A pod shelf is bolted to the front of a machine's steel base frame. Behind it the frame needs a cover, which the shelf's posts clamp against the frame.

Positions are x from the machine's left edge and height from the floor.
- Neighbours: front cover ending at x = 751.5 with its top edge at 744.5; machine's right edge at x = 1,350; lower cover's top edge at 431.5; deck's underside at 753.
- Shelf bolts, M6: x = 786.5 and 1,233.5, at heights 500 and 690.
- M5 threads in the frame: x = 1,010 and 1,331, at height 734.
- Sensor leads pass at x = 1,010, height 690, in a rubber grommet for a 14.5 mm hole.
- The shelf and pod, about 375 N, hang 190 mm in front of the panel.
- Visible, and wiped with alcohol. 20 a year.

The shelf's load goes through this panel, so it has to be a hard, flat layer. A bare sheet of stainless 304, 1.5 mm thick, does that: the weight's moment of 375 N x 0.19 m = 71 N m reaches the frame as pull in the upper bolts and pressure through the sheet. It also stands the alcohol without a coating.

The outline is 597.5 x 312.5 mm. It leaves a 1 mm seam to the front cover and 0.5 mm to the lower one, and its top lines up with the front cover's.

Four 6.6 mm holes pass the shelf's bolts, which also hold the panel's lower half. Two M5 screws at the top hold it before the shelf goes on. The leads get their 14.5 mm hole. Everything is laser cut in one flat piece, and its edges are dressed as the face is brushed.

CAD program (build123d, mm):

```python
"""Shelf back panel."""

from build123d import *

def grid(xs, ys):
    return [(x, y) for x in xs for y in ys]


WIDTH = 1350
DECK_Z = 755
SHEET = 1.5
PLATE = 2
SEAM = 0.5
CLEAR = {3: 3.4, 4: 4.5, 5: 5.5, 6: 6.6}
WAFER_ROBOT = (1010, 365)
POD = (WAFER_ROBOT[0], -190)
LIGHT_TUBE = 30
FRAME_TOP = DECK_Z - PLATE
COVER_SEAM = 752
EDGE_SCREW = 19
TOP_SCREW = 734
KEYHOLE_DROP = 8
COVER_TOP = FRAME_TOP - KEYHOLE_DROP - SEAM  # level with the front cover, which needs this room under the deck to lift off its keyholes
BACK_PANEL_SCREWS = grid((POD[0], WIDTH - EDGE_SCREW), (TOP_SCREW,))
HOOD_LINE = SHEET + LIGHT_TUBE / 2
SHELF_W = 480
SHELF_Z = 432
SHELF_BOLT_ROWS = (500, 690)
SHELF_LINE = SHELF_W / 2 - HOOD_LINE
GROMMET_HOLE = 14.5
CUT, MIDDLE = Mode.SUBTRACT, [(0, 0)]
XY = Plane.XY


def block(x0, x1, y0, y1, z0, z1, r=0, on=XY, mode=Mode.ADD):
    pad(x1 - x0, y1 - y0, z0, z1, [((x0 + x1) / 2, (y0 + y1) / 2)], r, on, mode)


def pad(w, h, z0, z1, at=MIDDLE, r=0, on=XY, mode=Mode.ADD, turn=0):
    with BuildSketch(on.offset(z0)) as sketch:
        with Locations(*at):
            if r:
                RectangleRounded(w, h, r, rotation=turn)
            else:
                Rectangle(w, h, rotation=turn)
    extrude(sketch.sketch, amount=z1 - z0, dir=on.z_dir, mode=mode)


def boss(d, z0, z1, at=MIDDLE, on=XY, mode=Mode.ADD):
    with BuildSketch(on.offset(z0)) as sketch:
        with Locations(*at):
            Circle(d / 2)
    extrude(sketch.sketch, amount=z1 - z0, dir=on.z_dir, mode=mode)


def holes(d, z0, z1, at=MIDDLE, on=XY):
    boss(d, z0, z1, at, on, CUT)


SHELF_XS = (POD[0] - SHELF_LINE, POD[0] + SHELF_LINE)

with BuildPart() as part:
    block(COVER_SEAM + SEAM, WIDTH, SHELF_Z, COVER_TOP, -SHEET, 0)
    holes(CLEAR[6], -SHEET, 0, grid(SHELF_XS, SHELF_BOLT_ROWS))
    holes(CLEAR[5], -SHEET, 0, BACK_PANEL_SCREWS)
    holes(GROMMET_HOLE, -SHEET, 0, [(POD[0], SHELF_BOLT_ROWS[1])])  # the leads from the pod's seat

result = part.part
```
